Please design the face of a robot mower's deck, 4,000 a year. X is forward, Y left, Z up, from the floor midway between the track axles.

It closes an opening in the deck's shell, 344 mm wide, from X 828 forward and from Z 171 up; the shell's front surface is at about X 890. Behind it stands an upright bar with its front at X 867, which holds the panel by four 4.2 mm screws from the rear, at Y ±17, Z 205 and Y ±160, Z 222.

On the bar sit a twin camera with a 120° view, its body ending at X 877 and its 16.6 mm barrels, 64 mm apart at Z 247, at X 881.5, and two lamps, 76 x 20 mm at Y ±106, Z 201. A rain sensor with a 4.8 mm stem goes on top at X 839. A bumper takes collisions, so the panel sees only sun, rain and knocks by hand.

The panel continues the deck's curved surface, so it is moulded in ASA with a 3 mm wall. ASA stands up to sunlight without paint. It fills the opening with a gap of at least 0.4 mm at each side.

Over the camera the surface grows into a brow. The barrels look out through 17 mm holes in the floor of a recess at X 880.5; with the 3 mm wall, its back stays 0.5 mm clear of the camera's body at X 877. A floor at X 880 would just meet the body and leave nothing for tolerances: a slightly thick camera would be squeezed as the screws draw the panel to the bar. The barrels still reach 1 mm through the floor. The recess flares forward by 3°, to leave the view open. At its mouth, 7.5 mm ahead of the barrels, 120° reaches 13 mm from their axes; the lower edge lies 14 mm below them, so it stays out of sight even if the view is as wide in height. The mouth lies 3 mm inside the brow's front edge all round, which leaves a rim of 3 to 4 mm over and beside the recess. A smaller recess with a flare of 8° would leave 5 to 6.5 mm there, about twice the wall, and show sink marks; its lower edge, only 12.3 mm below the axes, would just come into view.

Each lamp has a window inside a seat 1.6 mm deep, where a clear lens is bonded. Four bosses reach back to the bar at X 867 and take thread-forming screws from behind, so no screw shows. Everything on the front parts along X. Only the rain sensor's hole points upward; it is drilled afterwards, which saves a slide in the mould.

The part in build123d (millimetres):

```python
"""Front panel."""

import functools
import math
from build123d import *

SIDES = (1, -1)  # left, right
WALL = 3
SEAM = 0.4
INLAY = 1.6  # depth of a lens's seat
SHEET = 3
PILOT = 3.3
BOSS = 8.5
CAMERA_BASE = 64
DECK_PLAN = [(369, 298, 72), (890, 298, 124)]
SKIRT, SKIRT_Z, STEP_Z, SHOULDER_Z, SHOULDER_FALL, HOOD_Z = 22, (101, 131), 171, 253, 0.022, 277
HOOD_ROWS = [  # z, rear, front, half width at the rear and at the front corner, radii there
    (293, 406, 809, 243, 188, 50, 68), (305, 414, 801, 225, 167, 48, 60), (333, 431, 778, 189, 108, 42, 34),
    (370, 453, 748, 152, 88, 32, 24), (425, 488, 706, 112, 66, 20, 14)]
PANEL_X, PANEL_Y = 828, 172
HEADLAMP = [(33, 187, 1.5), (149, 187, 5), (149, 214, 5), (70, 215, 5)]
FRONT_CAMERA_Z, CAMERA_FLOOR = 247, 880.5  # the floor's back clears the camera's body by 0.5
RAIN_X = 839
BAR_X = 864
BAR_SCREWS = [(s * y, z) for s in SIDES for y, z in ((17, 205), (160, 222))]
Z = Vector(0, 0, 1)
CUT, KEEP = Mode.SUBTRACT, Mode.INTERSECT
AT = {"z": lambda u, v, w: Vector(u, v, w), "y": lambda u, v, w: Vector(u, w, v), "x": lambda u, v, w: Vector(w, u, v)}


def both(half):
    """A plan outline from the corners of its left half, rear first."""
    return [*half, *((x, -y, *r) for x, y, *r in reversed(half) if y)]


def across(half):
    """An end view from the corners of its left half."""
    return [*half, *((-y, z, *r) for y, z, *r in reversed(half) if y)]


def rect(u0, u1, v0, v1, r=0):
    return [(u0, v0, r), (u1, v0, r), (u1, v1, r), (u0, v1, r)]


def corners(points):
    for a, b, c in zip([points[-1], *points], points, [*points[1:], points[0]]):
        p = Vector(*b[:2])
        yield p, (p - Vector(*a[:2])).normalized(), (Vector(*c[:2]) - p).normalized(), b[2] if len(b) > 2 else 0


def inset(points, t):
    """The outline moved inward by t, its radii with it."""
    hand = math.copysign(1, sum(a[0] * b[1] - a[1] * b[0] for a, b in zip(points, [*points[1:], points[0]])))
    moved = []
    for p, come, go, r in corners(points):
        q = p + Z.cross(come + go) * (hand * t / (1 + come.dot(go)))
        moved.append((q.X, q.Y, r and max(r - t * math.copysign(1, hand * come.cross(go).Z), 0.6)))
    return moved


def ring(points, level=0, axis="z", slope=0):
    """A closed wire through corners (u, v, radius), square to an axis; slope lifts it along u."""
    def at(p):
        return AT[axis](p.X, p.Y, level + slope * p.X)

    turns = []
    for p, come, go, r in corners(points):
        half = math.acos(max(-1, min(1, come.dot(go)))) / 2
        run = r * math.tan(half)
        turns.append((p - come * run, r and p + (go - come).normalized() * (r / math.cos(half) - r), p + go * run, r))
    edges = []
    for (a, mid, b, r), following in zip(turns, [*turns[1:], turns[0]]):
        if r:
            edges.append(Edge.make_three_point_arc(at(a), at(mid), at(b)))
        if (following[0] - b).length > 1e-6:
            edges.append(Edge.make_line(at(b), at(following[0])))
    return Wire(edges)


def stack(rows, axis="z", smooth=False):
    """A loft through rows of (level, outline) or (level, outline, slope)."""
    return Solid.make_loft([ring(points, level, axis, *slope) for level, points, *slope in rows], ruled=not smooth)


def prism(points, start, end, axis="z", draft=0):
    """The outline drawn from start to end along an axis; it narrows by the draft on its way."""
    if draft:
        return stack([(start, inset(points, 0)), (end, inset(points, abs(end - start) * math.tan(math.radians(draft))))], axis)
    return Solid.extrude(Face(ring(points, start, axis)), AT[axis](0, 0, end - start))


def block(x0, x1, y0, y1, z0, z1):
    return Solid.make_box(abs(x1 - x0), abs(y1 - y0), abs(z1 - z0), Plane((min(x0, x1), min(y0, y1), min(z0, z1))))


def peg(at, way, d, length, draft=0):
    """A round boss or hole from a point along a direction; it narrows by the draft on its way."""
    plane = Plane(at, z_dir=way)
    if draft:
        return Solid.make_cone(d / 2, d / 2 - length * math.tan(math.radians(draft)), length, plane)
    return Solid.make_cylinder(d / 2, length, plane)


def holes(spots, d, start, end, axis="z", draft=0):
    return [peg(AT[axis](u, v, start), AT[axis](0, 0, end - start), d, abs(end - start), draft) for u, v in spots]


def flipped(solid):
    return solid.mirror(Plane.XZ)


def twin(*solids):
    """Features of the left side, and their mirror images on the right."""
    return [*solids, *map(flipped, solids)]


def deck_plan(out):
    """The deck's plan, grown by out; the step round it is deeper in front and shallower behind."""
    (x0, y0, r0), (x1, y1, r1) = DECK_PLAN
    step = min(max(out, 0), 16) / 16
    return both([(x0 - out + 4 * step, y0 + out, r0 + out), (x1 + out + 11 * step, y1 + out, r1 + out + 4 * step)])


def hood_plan(row, t=0):
    z, rear, front, wide, narrow, r0, r1 = row
    return inset(both([(rear, wide, r0), (front, narrow, r1)]), t)


@functools.cache
def deck_skin(t):
    """Skirt, step, wall, and the shoulder that rises to the hood's foot."""
    return stack([
        (SKIRT_Z[1] - 2 * (t > 0), inset(deck_plan(SKIRT), t)), (148 - t / 4, inset(deck_plan(SKIRT - 0.5), t)), (161 - 0.8 * t, inset(deck_plan(16), 0.7 * t)),
        (STEP_Z - 0.6 * t, inset(deck_plan(0), t)), (SHOULDER_Z - 0.65 * t, inset(deck_plan(0), 2 + t), -SHOULDER_FALL), (HOOD_Z - t, hood_plan(HOOD_ROWS[0], t / 4 - 8))])


@functools.cache
def panel_skin(t):
    """The deck's skin with the brow over the stereo camera."""
    front = across([(84, 230, 3), (54, 269, 5)])
    brow = stack([(PANEL_X - 4, inset(across([(97, 222, 3), (57, 272, 5)]), t)), (889 - t, inset(front, t))], "x")
    recess = prism(inset(front, WALL + 0.45 - t), CAMERA_FLOOR - t, 895, "x", -3)  # its mouth leaves a rim as thick as the wall
    return deck_skin(t).fuse(brow).cut(recess)


def headlamp_seat(gap, draft):
    return prism(inset(HEADLAMP, gap), 880, 895, "x", draft)


RAIN_AT, RAIN_WAY = Vector(RAIN_X, 0, 271.35), Vector(0.046, 0, 1).normalized()  # on the brow
drilled = True

with BuildPart() as p:
    add(prism(rect(SEAM - PANEL_Y, PANEL_Y - SEAM, STEP_Z + 0.5, 300), PANEL_X + SEAM - 1.4, 895, "x", 0.6) & block(PANEL_X + SEAM, 900, -200, 200, 100, 320))
    add(panel_skin(0), mode=KEEP)
    add(panel_skin(WALL), mode=CUT)
    add(twin(headlamp_seat(0, -1).cut(deck_skin(INLAY)), headlamp_seat(3, -1)), mode=CUT)
    add(holes([(s * CAMERA_BASE / 2, FRONT_CAMERA_Z) for s in SIDES], 17, CAMERA_FLOOR - 5, CAMERA_FLOOR + 1, "x"), mode=CUT)
    for spot in BAR_SCREWS:
        add(holes([spot], BOSS - 0.8, BAR_X + SHEET, 895, "x", -1)[0] & deck_skin(1))
        add(holes([spot], PILOT + 0.15, BAR_X, 885.5, "x", 0.55), mode=CUT)
    if drilled:
        add(peg(RAIN_AT + RAIN_WAY, -RAIN_WAY, 5, WALL + 3), mode=CUT)

result = p.part
```
